We need a tie between the two floor rails of a 700 kg machine. The rails are 75 mm square, parallel, and 844 mm apart between their inner faces. The tie's centre line lies 847.5 mm behind the front feet and 37.5 mm above the rails' underside; nothing may hang lower than the rails.

Front and rear feet are 1176 mm apart. If one foot hangs free during levelling, half the weight, 3.4 kN, acts 588 mm from the rail's other foot. Assume that the tie alone takes the resulting twist of 2 kN m. It is joined for good to both rails, in a dry workshop with metal dust. Fifty a year.

Twist decides the section, so it has to be closed. A 75 mm square tube with 4 mm walls sees 2,000,000 / (2 × 71² × 4) = 50 MPa in shear. An open channel of the same size and gauge would be about 300 times softer in twist.

At 75 mm the tube is as high as the rails, so its faces lie flush with theirs and nothing hangs below. The material is S235, which welds without special care.

It is sawn square to 844 mm, the full distance between the rails, so that it also sets their spacing in the weld jig. It has no holes. Powder coating follows once the whole frame is welded.

The part in OpenSCAD (millimetres):

```openscad
// Cross tube, drawn upright: its centre line is the z axis, from one sawn end at z = 0. In the frame it lies level, from rail to rail.

$fn = 96;

HALF = 500;
SKIN = 3;
INNER = HALF - SKIN;
TUBE = 75;
TUBE_WALL = 4;
size = TUBE;
wall = TUBE_WALL;
length = 2 * (INNER - TUBE);

module centred(width, height, radius) {
    offset(r = radius)
        square([width - 2 * radius, height - 2 * radius], center = true);
}

linear_extrude(height = length)
    difference() {
        centred(size, size, 2 * wall);
        centred(size - 2 * wall, size - 2 * wall, wall);
    }
```
